Between a robot joint's output shaft and the next link sits a body that must pass 45.4 N m and strain measurably in doing so, read by four 3.5 × 1.8 mm shear gauges. It also passes a tilting moment of up to 32 N m. The link's flat face is the datum; it centres on 60 mm and bolts on with six M3 on a 55 mm circle. It must load the outer part only. The shaft's face, at most 12 mm behind, has six M3 threads on a 29 mm circle and three 3 mm dowels, 4 mm proud, in every second gap between them. The body's rear also carries a slip-ring disc, 43 to 58.3 mm in diameter and 0.8 mm thick, which may not stand proud, and an arc-shaped amplifier board 5.2 mm wide and 0.8 mm thick at 21.5 mm radius, 60° long between the centres of its round ends. A flat ring of 1 mm rubber, 36.2 to 49.8 mm, covers the gauges. Yearly need: 1,200, for dry rooms.

Torque has to cross from an inner hub to an outer rim through something small enough to strain. Four spokes do this, each waisted to 2 mm wide and 6 mm high. At 21.5 mm radius the peak puts 45.4 / (4 × 0.0215) = 528 N on each, or 44 MPa mean shear over 12 mm². The tilting moment, carried at worst by two opposite spokes, adds 32 / (2 × 0.0215) = 744 N along the axis, or 62 MPa. Together that makes 76 MPa, under half of the 200 MPa or so at which annealed 420 yields in shear. The gauges sit on the waists, where the shear is highest.

The body is turned from stainless 420, which needs no coating under the gauges. Grooves and windows are milled, and the windows' round ends form the waists.

The hub lies 0.3 mm below the rim and its screw heads are sunk, so a flat link touches the rim alone. Reamed holes 4.5 mm deep take the dowels, which back up the friction of the hub screws. These must be of class 12.9: the peak puts 45.4 / 0.0145 = 3.13 kN on their circle, and six screws at about 4 kN each hold 3.6 kN at a friction of 0.15.

At the rear a 1 mm recess holds the slip-ring disc 0.2 mm below the face, and the amplifier fits in one of the windows. The front seat, 1.4 mm deep, takes the rubber. Overall thickness is 10.5 mm.

The part in CadQuery (millimetres):

```python
"""Torque sensor. Hub and rim joined by four waisted spokes."""

import math
import cadquery as cq

EDGE = 0.3  # edge break and lead-in
PIN_PLAY = 0.02
PITCH = {1.6: 0.35, 2: 0.4, 2.5: 0.45, 3: 0.5}
CORE = {1.6: 1.25, 2: 1.6, 2.5: 2.05, 3: 2.5}  # tap drills
CLEAR = {1.6: 1.8, 2: 2.2, 2.5: 2.7, 3: 3.2}  # clearance holes, ISO 273 fine (medium for M1.6)
POST_ANGLES = (30, 150, 270)
FACE_SCREW = 3
FACE_R = 14.5
FACE_SCREWS = 6
FACE_SINK_D = 5.7
FACE_SINK = 4.5
FACE_DOWEL, FACE_DOWEL_L = 3, 8
SENSOR_D, SENSOR_L, SENSOR_BORE = 60, 10.5, 20
HUB_DROP = 0.3  # the hub lies below the rim, so that a flat link bears on the rim alone
LID_BORE = 36
LID_D = 50
LID_SEAT = 1.4
FLEXURE_R, GROOVE_W, FLEXURE_W, SPOKE_W, SPOKE_FROM, SPOKE_TO = 21.5, 6, 5.6, 2, 3, 9
SPOKE_ANGLES = (45, 135, 225, 315)
LINK_SCREW, LINK_R, LINK_SCREWS, LINK_THREAD = 3, 27.5, 6, 5.5  # the next link bolts to the rim with screws of class 12.9
TRACK_D = 58.4
TRACK_SEAT = 1
SENSOR_PROFILE = ([(SENSOR_D, 0, 0.4), (SENSOR_D, SENSOR_L, 0.2)],
                  [(LID_D, 0), (LID_D, HUB_DROP), (SENSOR_BORE, HUB_DROP, 0.4), (SENSOR_BORE, SENSOR_L, EDGE)])


def polar(radius, angle):
    return radius * math.cos(math.radians(angle)), radius * math.sin(math.radians(angle))


def at_angles(radius, angles):
    return [polar(radius, a) for a in angles]


def bolt_circle(radius, count, start=0):
    return at_angles(radius, [start + 360 * k / count for k in range(count)])


FACE_HOLES, FACE_DOWELS, LINK_HOLES = bolt_circle(FACE_R, FACE_SCREWS), at_angles(FACE_R, POST_ANGLES), bolt_circle(LINK_R, LINK_SCREWS)


def chamfered(profile):
    """A profile's outline as (radius, z) points, with the chamfers cut."""
    outside, inside = profile
    loop = [(cq.Vector(c[0] / 2, c[1]), c[2] if len(c) > 2 else 0) for c in outside + inside[::-1]]
    outline = []
    for k, (corner, size) in enumerate(loop):
        neighbours = (loop[k - 1][0], loop[(k + 1) % len(loop)][0])
        points = [corner + (n - corner).normalized() * size for n in neighbours] if size else [corner]
        outline += [(p.x, p.y) for p in points]
    return outline


def revolved(points):
    return cq.Workplane("XZ").polyline(points).close().revolve(360, (0, 0), (0, 1))


def ring(bore, diameter, height, z=0):
    return cq.Workplane("XY", origin=(0, 0, z)).circle(diameter / 2).circle(bore / 2).extrude(height)


def drill_point(diameter):
    return diameter / 2 / math.tan(math.radians(59))


def stepped_holes(spots, z, way, diameter, depth, core, core_depth):
    """Tapped or reamed holes from the face at z, running along way (1 or -1), with the drilled core beyond them."""
    tip = core_depth + drill_point(core)
    steps = [(0, 0), (diameter / 2, 0), (diameter / 2, depth), (core / 2, depth), (core / 2, core_depth), (0, tip)]
    hole = revolved([(r, z + way * d) for r, d in steps]).val()
    return cq.Workplane("XY").pushPoints(spots).eachpoint(lambda loc: hole.moved(loc))


def tap_drill_depth(size, thread):
    return round(thread + 2 * PITCH[size], 1)


def tapped(spots, z, way, size, thread):
    return stepped_holes(spots, z, way, size, thread, CORE[size], tap_drill_depth(size, thread))


def reamed(spots, z, way, diameter, depth):
    return stepped_holes(spots, z, way, diameter, depth, round(diameter - 0.2, 1), depth + 0.6)


def discs(spots, diameter, height):
    return cq.Workplane("XY").pushPoints(spots).circle(diameter / 2).extrude(height)


def arc_slot(radius, width, arc, angle, height):
    start, end = angle - arc / 2, angle + arc / 2
    inner, outer = radius - width / 2, radius + width / 2

    def cap(at, way):
        (x, y), (dx, dy) = polar(radius, at), polar(width / 2, at + way * 90)
        return x + dx, y + dy

    return (
        cq.Workplane("XY")
        .moveTo(*polar(outer, start))
        .threePointArc(polar(outer, angle), polar(outer, end))
        .threePointArc(cap(end, 1), polar(inner, end))
        .threePointArc(polar(inner, angle), polar(inner, start))
        .threePointArc(cap(start, -1), polar(outer, start))
        .close()
        .extrude(height)
    )


hub_d, rim_d = 2 * FLEXURE_R - GROOVE_W, 2 * FLEXURE_R + GROOVE_W

sensor = (
    revolved(chamfered(SENSOR_PROFILE))
    .cut(ring(LID_BORE, LID_D, LID_SEAT))
    .cut(ring(hub_d, rim_d, SPOKE_FROM))
    .cut(ring(hub_d, rim_d, SENSOR_L, SPOKE_TO))
    .cut(ring(hub_d, TRACK_D, TRACK_SEAT, SENSOR_L - TRACK_SEAT))
)

window_arc = 360 / len(SPOKE_ANGLES) - 2 * math.degrees(math.asin((FLEXURE_W + SPOKE_W) / 2 / FLEXURE_R))
for a in SPOKE_ANGLES:
    sensor = sensor.cut(arc_slot(FLEXURE_R, FLEXURE_W, window_arc, a + 180 / len(SPOKE_ANGLES), SENSOR_L))

sensor = (
    sensor
    .cut(discs(FACE_HOLES, CLEAR[FACE_SCREW], SENSOR_L))
    .cut(discs(FACE_HOLES, FACE_SINK_D, FACE_SINK))
    .cut(tapped(LINK_HOLES, 0, 1, LINK_SCREW, LINK_THREAD))
    .cut(reamed(FACE_DOWELS, SENSOR_L, -1, FACE_DOWEL + PIN_PLAY, FACE_DOWEL_L / 2 + 0.5))
)

result = sensor
```
